A robot's upper arm wears a touch skin in three layers, and this is the middle one. Under it lies a film with two electrode combs, printed in silver, below each tile. Above it lies a mat of hexagonal tiles. Pressing a tile must join its two combs, better the harder the push: about 100 kΩ at 1 N and 3.3 kΩ at 30 N.

- The film's outer face is a rounded tube, 85 x 73 mm with 27.5 mm corner radius.
- The tiles stand in 18 columns round the arm and up to five rows, at 17.2 mm pitch along it. Every second column is shifted by half a pitch. Tiles are left out where the shoulder's disc comes close.
- Tiles have 1.2 mm gaps. Adhesive lies under the gaps only.
- The skin must open along the line between the sixth and seventh columns, so that it can be sprung round the arm.

The whole skin should stay under 3 mm thick.

A rounded tube unrolls flat without stretching. So no mould is needed: the layer is laser-cut from flat carbon-loaded NBR sheet and rolled round the arm. The NBR must be a grade cured with peroxide, not sulphur, because sulphur tarnishes the silver combs and spoils their contact. The rubber conducts, and more of it touches the combs as the push grows. The resistance values still have to be measured on samples.

I choose 0.5 mm. Round the 27.5 mm corners the outer face then stretches by only 0.25 / 27.75 = 0.9%, so bending should hardly disturb the reading. It also leaves most of the skin's thickness to the tiles.

The sheet is one continuous piece, with no cuts between tiles. It lies loose on the combs and is held only at the adhesive lines. Its edge follows the zigzag of the outer tiles, so only about 0.4 mm of rubber shows beyond them, and it is cut back where the shoulder's disc needs room. A straight slit, 0.3 mm wide, runs along the opening line.

The model, in CadQuery:

```python
"""Top sensor sheet."""

import math
import cadquery as cq

SWING_X, SWING_Z = -7, 10  # the swing axis, from the shoulder's centre
ADDUCTION = 30
OVERRUN = 1  # from a range's end to its metal stop
X, Y = cq.Vector(1, 0, 0), cq.Vector(0, 1, 0)

DISC_R = 40
DISC_Y = 48


def around(curve, x, share, off=0):
    """The point at this share of the way round an outline, standing off it by so much."""
    points, run = curve
    way = share % 1 * run[-1]
    k = min(sum(r <= way for r in run) - 1, len(points) - 2)
    t, ends = (way - run[k]) / (run[k + 1] - run[k]), []
    for i in (k, k + 1):
        before, after = points[i - 1 if i else -2], points[i + 1 if i < len(points) - 1 else 1]
        ends.append(cq.Vector(x, *points[i]) + cq.Vector(0, before[1] - after[1], after[0] - before[0]).normalized() * off)
    return ends[0] * (1 - t) + ends[1] * t


TUBE_SIZE, TUBE_CORNER = (84, 72), 27  # the upper arm's section


def tube(off, x0, x1):
    return (
        cq.Workplane("YZ", origin=(x0, 0, 0))
        .rect(TUBE_SIZE[1] + 2 * off, TUBE_SIZE[0] + 2 * off)
        .extrude(x1 - x0)
        .edges("|X")
        .fillet(TUBE_CORNER + off)
    )


def dent(off):
    # The room that the fork's disc needs when the arm is drawn in
    disc = cq.Solid.makeCylinder(DISC_R + 1 + off, 80, cq.Vector(SWING_X, DISC_Y - 1 - off, SWING_Z), Y)
    return disc.rotate(cq.Vector(), X, -ADDUCTION - OVERRUN).rotate(cq.Vector(), Y, -90)


LAYER_T = 0.5
TILE_T = 1.3
SKIN_T = 2 * LAYER_T + TILE_T
TILE_PITCH = 17.2
SKIN_MARGIN = 2
FIRST, LAST, COLUMNS = 42, 119, 18
SEAM = 5  # the sleeve opens after this column
SOCKET_X = 81


def tube_girth():
    """The outline as fine points (y, z) from the top toward +y, and the way run to each."""
    a, b = TUBE_SIZE[1] / 2 - TUBE_CORNER, TUBE_SIZE[0] / 2 - TUBE_CORNER
    points = [(0, b + TUBE_CORNER)]
    for quarter, (sy, sz) in enumerate(((1, 1), (1, -1), (-1, -1), (-1, 1))):
        points += [(sy * a + TUBE_CORNER * math.sin(t), sz * b + TUBE_CORNER * math.cos(t)) for t in (math.radians(90 * quarter + k) for k in (0, 0.1, *range(2, 90, 2), 89.9, 90))]
    points.append(points[0])
    run = [0]
    for p, q in zip(points, points[1:]):
        run.append(run[-1] + math.dist(p, q))
    return points, run


GIRTH = tube_girth()


def skin_point(x, column, off=SKIN_T):
    """On the tiles' faces, or so far over the shell."""
    return around(GIRTH, x, column / COLUMNS, off)


# Where the section is cut off along the shell's edge
skin_trim = dent(SKIN_MARGIN / 2)


def cell_middle(column, row):
    return FIRST + (row + column % 2 / 2) * TILE_PITCH, column


def skin_cells():
    cells, probes = [], [(-TILE_PITCH / 2, -0.4), (-TILE_PITCH / 2, 0.4)]  # the dent takes whole tiles
    for column in range(COLUMNS):
        for row in range(round((LAST - FIRST) / TILE_PITCH) + 1):
            x, _ = cell_middle(column, row)
            if x <= LAST + 1 and not any(skin_trim.isInside(skin_point(x + dx, column + dc)) for dx, dc in probes):
                cells.append((column, row))
    return cells


def neighbour(cell, step, rise):
    return (cell[0] + step) % COLUMNS, cell[1] + (rise if not step else (rise > 0) - 1 + cell[0] % 2)


def tile_punch(cell, gap):
    """A six-sided taper through the skin, with one tile's outline."""
    x, column = cell_middle(*cell)
    along = skin_point(x + 2, column) - skin_point(x - 2, column)
    across = skin_point(x, column + 0.3) - skin_point(x, column - 0.3)
    normal = along.cross(across).normalized()
    apex, shrink = skin_point(x, column) - normal * 45, 1 - gap / TILE_PITCH
    corners = [skin_point(x + dx * TILE_PITCH * shrink, column + dc * shrink) for dx, dc in ((0, 2 / 3), (0.5, 1 / 3), (0.5, -1 / 3), (0, -2 / 3), (-0.5, -1 / 3), (-0.5, 1 / 3))]
    low, high = ([apex + (p - apex) * (level / (p - apex).dot(normal)) for p in corners] for level in (39.5, 45.9))
    sides = [[low[k - 1], low[k], high[k], high[k - 1]] for k in range(6)]
    faces = [cq.Face.makeFromWires(cq.Wire.makePolygon(points, close=True)) for points in (low, high, *sides)]
    return cq.Solid.makeSolid(cq.Shell.makeShell(faces))


def skin_face():
    """The face in which film and sheet meet, cut to the tiles' outline and slit at its seam."""
    cells = skin_cells()
    beyond = sorted({neighbour(cell, step, rise) for cell in cells for step in (-1, 0, 1) for rise in (-1, 1)} - set(cells))
    under, over = (skin_point(SOCKET_X, SEAM + 0.5, off) for off in (0, 1))
    slit = cq.Workplane(cq.Plane(under, X, over - under)).box(400, 0.3, 24)
    cuts = [*(tile_punch(cell, -1.1) for cell in beyond), skin_trim, slit.val()]
    middle = cq.Vertex.makeVertex(*skin_point(*cell_middle(*cells[len(cells) // 2]), LAYER_T).toTuple())
    sleeve = cq.Shell.makeShell(tube(LAYER_T, FIRST - 14, LAST + 14).faces("not |X").vals())
    return min(sleeve.cut(*cuts).Shells(), key=lambda patch: patch.distance(middle))


side = 1

pieces = [face.thicken(side * LAYER_T) for face in skin_face().Faces()]
layer = pieces[0].fuse(*pieces[1:], tol=1e-4)

result = cq.Workplane(obj=layer)
```
